- The fixed base under a drone's floating camera cage; it holds the lower ends of six rubber dampers.
- Datum: craft centre, x forward, z = 0 on the main plate's top, where this part lies.
- Dampers at x = 46.7, 59.3 and 73.6, y = ±22. Each has a groove 2 mm wide with a 6.6 mm neck. Its pointed foot, 7.8 mm across, is pulled through from above into an 8.2 mm hole in the main plate.
- M2.5 screws pass down at (83.7, ±14.7) and (45.4, 0).
- The cage, 26.6 mm wide over its screw heads, hangs through an opening in the main plate that starts at x = 50 and runs out at the nose. It floats by 1 mm.
- Load: about 35 g of cage and camera at 5 g, so 1.7 N.
- 2,000 a year.

The damper's groove sets the thickness: 2 mm sheet fills it. The load is under 2 N, so phenolic laminate is strong enough, and routing it takes one set-up and no die.

Each damper hole is 6.2 mm, so the 6.6 mm neck is squeezed and can't rattle. The foot is 7.8 mm and must be drawn through. A 0.4 mm countersink on the upper side leads it in, and saves the rubber from a sharp edge.

The plate is a U, open at the nose like the plate below it. Beside the cage its inner edges are 28.8 mm apart, which leaves 1.1 mm at the screw heads; they close in at the tips. Three 2.7 mm holes take the screws, one behind the opening and one at each tip.

The outer edge is scalloped between dampers to save mass, and keeps about 3 mm of sheet outside each hole.

The model, in CadQuery:

```python
"""Lower damper plate."""

import cadquery as cq

NOSE_POST = (83.7, 14.7)
CENTRE_POST = (45.4, 0)
PLATE_T = 2
SCREW_HOLE = 2.7
BAY_X, BAY_Y = 50, 14.4                                                 # opening for the camera cage
NOSE = [(89.6, 15, 3.6), (85.4, 10.9, 2), (82, 11.2, 1.5), (79.5, BAY_Y, 2), (BAY_X, BAY_Y, 2)]
DAMPER_X, DAMPER_Y = (46.7, 59.3, 73.6), 22
DAMPER_SEAT = 6.2
SEAT_CHAMFER = 0.4
LOBES = [(50, 28, 4), (52.7, 26.1, 2), (55.6, 28, 4), (63.2, 28, 4), (66.4, 26.2, 2.5)]
LOWER_BACK = [(37.6, 0, 120), (40.6, 28, 5)]
LOWER_FRONT = [(70, 28.6, 4), (76, 28.6, 6)]


def both_sides(point):
    return [point, (point[0], -point[1])]


def mirrored(half):
    """The whole outline from its left half."""
    return half + [(x, -y, r) for x, y, r in reversed(half) if y]


def rounded(corners):
    """A sketch of straight edges with a radius at each corner."""
    points = [(x, y) for x, y, _ in corners]
    sketch = cq.Sketch().polygon(points + points[:1])
    for x, y, r in corners:
        sketch.reset().vertices(cq.selectors.NearestToPointSelector((x, y, 0))).fillet(r)
    return sketch.reset()


DAMPERS = [place for x in DAMPER_X for place in both_sides((x, DAMPER_Y))]
CAGE_POSTS = both_sides(NOSE_POST) + [CENTRE_POST]

plate = (
    cq.Workplane("XY")
    .placeSketch(rounded(mirrored(LOWER_BACK + LOBES + LOWER_FRONT + NOSE)))
    .extrude(PLATE_T)
    .faces(">Z")
    .workplane(origin=(0, 0, PLATE_T))
    .pushPoints(DAMPERS)
    .cskHole(DAMPER_SEAT, DAMPER_SEAT + 2 * SEAT_CHAMFER, 90)
    .pushPoints(CAGE_POSTS)
    .hole(SCREW_HOLE)
)

result = plate
```
